A manipulator's forearm turns on this upright spindle. Heights are in mm from the arm's pin; 60 a year.

- Two taper roller bearings, bore 65, stand at -55 to -32 and 60 to 83. The upper one bears against the spindle from below; a self-locking nut M65 x 2, 14 wide, sets the lower one.
- A lip seal for an 80 mm shaft runs at 85 to 95.
- The spindle is held in the forearm's welded root, which is bored 70 from 110 to 235. The root can't be welded to it.
- An 18 mm air conduit comes up the middle and turns out to the forearm on a radius of 56, through a 34 mm window in the root at 172.
- Loads: 4.6 kNm of bending. The brake's disc is screwed to the root, so its 360 Nm don't pass through the spindle.

Bending is greatest at the upper bearing. With 65 mm outside and a 30 mm bore, 4.6 kNm gives about 180 MPa. 42CrMo4 carries that with a good margin and grinds well; welding would suit it badly, so it is pressed into the root with 0.07 mm of interference.

If the corner between the upper seat and the collar were sharp, just where bending is greatest, a crack could start there. So this corner has a radius of 1 mm, which the cone's own 1.5 mm corner clears. That still raises the stress some 2.4 times, to about 430 MPa, but 42CrMo4, quenched and tempered, yields only at 650. The collar's upper corner has a radius too, of 0.4 mm, which clears the root's 0.5 mm chamfer.

The spindle is turned in one piece and ground at its seats. An 80 mm collar serves as bearing shoulder and seal track. The upper cone is pressed on by 0.02. The lower seat is 0.02 under size, so the nut can slide that cone to set the preload. Between them the shaft drops to 64, so the upper cone slides freely up to its own seat.

The bore opens to 52 mm above 130, which gives the conduit room to bend. A 34 mm side hole at 172 meets the root's window. The top stops at 225, 10 mm inside the root.

CAD program (OpenSCAD, mm):

```openscad
// Elbow spindle. Pressed into the root once the forearm is welded and bored, window on window.

$fn = 96;
eps = 0.01;

CONE_FIT = 0.02;   // m5 in the cone that lies on the spindle's shoulder
CONE_PLAY = 0.02;  // g6 in the one that the nut sets
DISC_T = 6;
ELBOW_DISC_Z = 104;
ROOT_D = 90;
ROOT_TOP = 235;
ROOT_Z = ELBOW_DISC_Z + DISC_T;
ROOT_BORE = 70;
ROOT_FIT = 0.07;
ROOT_WINDOW = [34, 172];  // diameter and height

// rows of diameter, from z, to z: outside, then inside
ELBOW_SPINDLE = [
    [[65, -71, -55], [62, -55, -51], [65 - CONE_PLAY, -51, -31], [64, -31, 57], [65 + CONE_FIT, 59, 83],
     [80, 83, ROOT_Z], [ROOT_BORE + ROOT_FIT, ROOT_Z, ROOT_TOP - 10]],
    [[30, -71, 130], [52, 130, ROOT_TOP - 10]]
];

// height and radius; they clear the cone's 1.5 mm corner and the root's 0.5 mm chamfer
COLLAR_CORNERS = [[83, 1], [ROOT_Z, 0.4]];

// Whether row k stands free of all rows on one side: -1 below, 1 above.
function free(rows, k, way, c, side) =
    len([for (j = [0 : len(rows) - 1])
        if ((j - k) * side > 0 && way * rows[k][0] <= way * rows[j][0] + 3 * c) j]) == 0;

// [r, z] along rows; way is 1 outside and -1 in a bore. Edges that stand free get a chamfer.
function contour(rows, way, c) = [
    for (k = [0 : len(rows) - 1])
        let (r = rows[k][0] / 2, z0 = rows[k][1], z1 = rows[k][2])
        each concat(
            free(rows, k, way, c, -1) ? [[r - way * c, z0], [r, z0 + c]] : [[r, z0]],
            free(rows, k, way, c, 1) ? [[r, z1 - c], [r - way * c, z1]] : [[r, z1]]
        )
];

function reversed(points) = [for (i = [len(points) - 1 : -1 : 0]) points[i]];

// The half section of a turned piece, ready to revolve.
module section(outside, inside, c = 0.5) {
    polygon(concat(contour(outside, 1, c), reversed(contour(inside, -1, c))));
}

// The fillet in an inner corner that opens towards +x and +y.
module corner(r) {
    difference() {
        translate([-eps, -eps]) square(r + eps);
        translate([r, r]) circle(r);
    }
}

difference() {
    rotate_extrude() {
        section(ELBOW_SPINDLE[0], ELBOW_SPINDLE[1]);
        // below the collar
        translate([(65 + CONE_FIT) / 2, COLLAR_CORNERS[0][0]])
            mirror([0, 1]) corner(COLLAR_CORNERS[0][1]);
        // above the collar
        translate([(ROOT_BORE + ROOT_FIT) / 2, COLLAR_CORNERS[1][0]])
            corner(COLLAR_CORNERS[1][1]);
    }
    // window, through the wall on +x only
    translate([0, 0, ROOT_WINDOW[1]])
        rotate([0, 90, 0])
            cylinder(d = ROOT_WINDOW[0], h = ROOT_D / 2);
}
```
